A petrol tank and the electronics share one fuselage, and this cross wall, two a year, must keep liquid and vapour apart, hold the hull's shape and back the tank's end pad, which pushes with about 86 N under braking. Measured from the centre plane and the ground, the hull's inside is ±200.5 mm wide with 42.5 mm corners, its floor is at 383 under the wall's rear face and falls forward at 7 degrees, and its sides end at 750, where the removable hatch carries on at the same width and with the same corners, up to its underside at 822.5. Through the wall run two 25 mm square keels on the floor at ±115, two 20 mm square longerons against the sides with their tops at 716, two strips 4 × 32 mm against the sides centred at 754, and cable bundles of about 19 mm at (±175, 590) and (±60, 760).

No wing or landing-gear bolts pull on this wall, so 6 mm plywood is enough. It is laser cut in one piece with all its openings, and bonding it round the hull makes the seal below the hatch.

It is a full sheet with no lightening holes, because any opening would let vapour through. The outline is sized at the rear face, where the sloping floor is highest, and stays 0.15 mm off the hull for glue there. At the front face the floor and the keels lie 0.7 mm lower, so the gaps under the wall and over the keels open to about 0.9 and 0.8 mm, and need a thickened glue. The top edge ends at 822, half a millimetre below the removable hatch. Left open, that gap would let vapour through to the electronics, and so would the 0.15 mm between the wall and the hatch's sides, and the 0.1 mm between the hatch and the side strips, which reach 20 mm above the hull's sides. A strip of closed-cell NBR sponge, 10 mm wide and 5 mm thick, is therefore bonded flat to the wall's front face, from the top of one side strip over to the other. Its edge stands 2 mm past the wall's, which is 1.5 mm more than the gap at the top and about 1.8 mm more than at the sides, so it stays pressed against the hatch even where that thin sheet gives a little. The hatch's sides are sprung out as they pass the sponge, so that they don't tear it. Its ends are bonded to the tops of the side strips. Below them, each time the hatch goes on, the strips' outer faces are smeared with petrol-proof fluorinated grease, which fills the 0.1 mm, from 750 up to the sponge, over a 20 mm length that spans the wall and the sponge.

Notches for the keels, longerons and side strips leave 0.1 mm of glue room, so the long members run through unbroken. The four cable holes are 24 mm across. That leaves a ring of about 2.5 mm round each bundle, which is filled with fuel-proof sealant once the cables are in.

The part in CadQuery (millimetres):

```python
"""Tank frame. A closed wall between the petrol and the electrics; its wireways are stopped with fuel-proof sealant.

It is drawn lying flat: x from the centre plane, y up from the ground, z forward from the rear face.
Only belly_z's y, frame_outline's back and the constants that end in _Y are measured aft along the fuselage."""

import math
import cadquery as cq


def cos(degrees):
    return math.cos(math.radians(degrees))


def tan(degrees):
    return math.tan(math.radians(degrees))


BOND = 0.1  # glue line
RIB_GAP = 0.15
HARNESS_X = 60
HALF_WIDTH, CORNER, HULL_T = 203, 45, 2.5
INSIDE = HALF_WIDTH - HULL_T
HATCH_TOP = 825
GEAR_Y, GEAR_Z, BELLY_SLOPE = 355, 454, 7  # the belly rises aft
TANK_FRAME_T = 6
TANK_FRAME_Y = -250
KEEL, KEEL_X = (25, 25, 2), 115  # lower longerons
KEEL_TOP = HULL_T + BOND + KEEL[1]
LONGERON, LONGERON_TOP = (20, 20, 1.5), 716
LONGERON_X = INSIDE - BOND - LONGERON[0] / 2
SILL_T = 4
SILL_H = 32
SILL_MIDDLE = 754
WIREWAY = (175, 590, 24)
WALL_WAYS = [(side * HARNESS_X, 760) for side in (-1, 1)]


def window(sketch, u0, u1, v0, v1, mode="s"):
    """A rectangle between those limits, in the sketch that is being drawn."""
    return sketch.push([((u0 + u1) / 2, (v0 + v1) / 2)]).rect(abs(u1 - u0), abs(v1 - v0), mode=mode).reset()


def belly_z(y, above=0.0):
    """The height of the belly at y, or of a plane that far inside it."""
    return GEAR_Z + (y - GEAR_Y) * tan(BELLY_SLOPE) + above / cos(BELLY_SLOPE)


def frame_outline(back, top):
    """What fills the hull, for a frame whose aft face is at y = back."""
    half, low = INSIDE - RIB_GAP, belly_z(back, HULL_T + RIB_GAP)
    outline = window(cq.Sketch(), -half, half, low, top, mode="a")
    outline = outline.vertices().fillet(CORNER - HULL_T + RIB_GAP).reset()
    for side in (-1, 1):
        window(outline, side * KEEL_X - KEEL[0] / 2 - BOND, side * KEEL_X + KEEL[0] / 2 + BOND, 0, belly_z(back, KEEL_TOP + BOND))
        window(outline, side * (LONGERON_X - LONGERON[0] / 2 - BOND), side * HALF_WIDTH, LONGERON_TOP - LONGERON[1] - BOND, LONGERON_TOP + BOND)
    return outline


outline = frame_outline(TANK_FRAME_Y + TANK_FRAME_T, HATCH_TOP - HULL_T - 0.5)  # a sponge strip on the front face closes the gap under the hatch
for side in (-1, 1):
    window(outline, side * (INSIDE - SILL_T - 2 * BOND), side * HALF_WIDTH, SILL_MIDDLE - SILL_H / 2 - BOND, SILL_MIDDLE + SILL_H / 2 + BOND)
wireways = [(side * WIREWAY[0], WIREWAY[1]) for side in (-1, 1)]
outline = outline.push(wireways + WALL_WAYS).circle(WIREWAY[2] / 2, mode="s").reset()

result = cq.Workplane("XY").placeSketch(outline).extrude(TANK_FRAME_T)
```
